Two rods in a pipetting head pass the push of the piston drive down to a plate that strips off used tips. 200 a year.

Datum: top face of the stripping plate at rest, Z up.

- The plate is held to the rod's foot by an M3 countersunk screw from below.
- Guide: a 5.2 mm bore in an acetal block, Z 2 to 38, widening to 7.4 mm up to Z 52.
- The drive's flat underside stands at Z 70 at its zero and goes down to Z 59. It must not touch the rod at zero, and must push it 10.5 mm.
- A return spring, 5.8 mm inside, stands on the floor of the wider bore. The rod must hold its upper end at Z 66.5.
- Rod and spring go in from above, before the plate is fitted.
- Load: 60 N on each rod. The tips pull 10 mm to one side of its axis.
- Wiped with 70% ethanol.

Since the rod has to drop through its guide from above, nothing below the spring's upper end may be wider than the bore. A head on top could hold the spring, but the rest would then have to be turned down from thicker bar. So it is a plain 5 mm bar, with a thread in the foot for the plate and a groove near the top for a clip that holds the spring.

Bright bar of stainless 303 already has the sliding surface, so only the ends are turned. This grade cuts easily, which helps with a small blind thread, and it stands ethanol.

The length is 69.5 mm. That leaves 0.5 mm below the drive at its zero, and the remaining 10.5 mm of its 11 mm overrun moves the plate.

The side pull bends the rod: 60 N x 10 mm = 0.6 N·m. The foot is weakest, where the M3 thread hollows it: 600 / (π x (5⁴ - 3⁴) / (32 x 5)) = 56 MPa.

The groove is 4 mm across and 0.75 mm wide, for a standard snap-on clip, and starts at Z 66.5. It carries only the spring and the straight push: 60 / 12.6 = 4.8 MPa.

The part in CadQuery (millimetres):

```python
"""Ejector rod."""

import cadquery as cq

PITCH = {2.5: 0.45, 3: 0.5, 4: 0.7, 5: 0.8, 6: 1, 8: 1.25, 10: 1.5}  # ISO metric coarse threads

SHEET = 2
BLOCK_Z = (194, 244)
BAR_Z = (262, 274)
OVERRUN = 11
EJECTOR_Z = BLOCK_Z[0] - SHEET
EJECT = OVERRUN - 0.5
ROD_D, ROD_L, CLIP_GROOVE = 5, BAR_Z[0] - OVERRUN + EJECT - EJECTOR_Z, (4, 0.75)
CLIP_AT = ROD_L - 3


def tap(body, d, depth):
    """A blind thread, with its core hole two pitches deeper."""
    thread = cq.Workplane("XY").circle(d / 2).extrude(depth)
    core = cq.Workplane("XY").circle((d - PITCH[d]) / 2).extrude(depth + 2 * PITCH[d])
    return body.cut(thread).cut(core)


rod = cq.Workplane("XY").circle(ROD_D / 2).extrude(ROD_L)

# groove for a DIN 6799 clip
groove = (
    cq.Workplane("XY", origin=(0, 0, CLIP_AT))
    .circle(ROD_D / 2 + 1)
    .circle(CLIP_GROOVE[0] / 2)
    .extrude(CLIP_GROOVE[1])
)
rod = rod.cut(groove)

result = tap(rod, 3, 7)
```
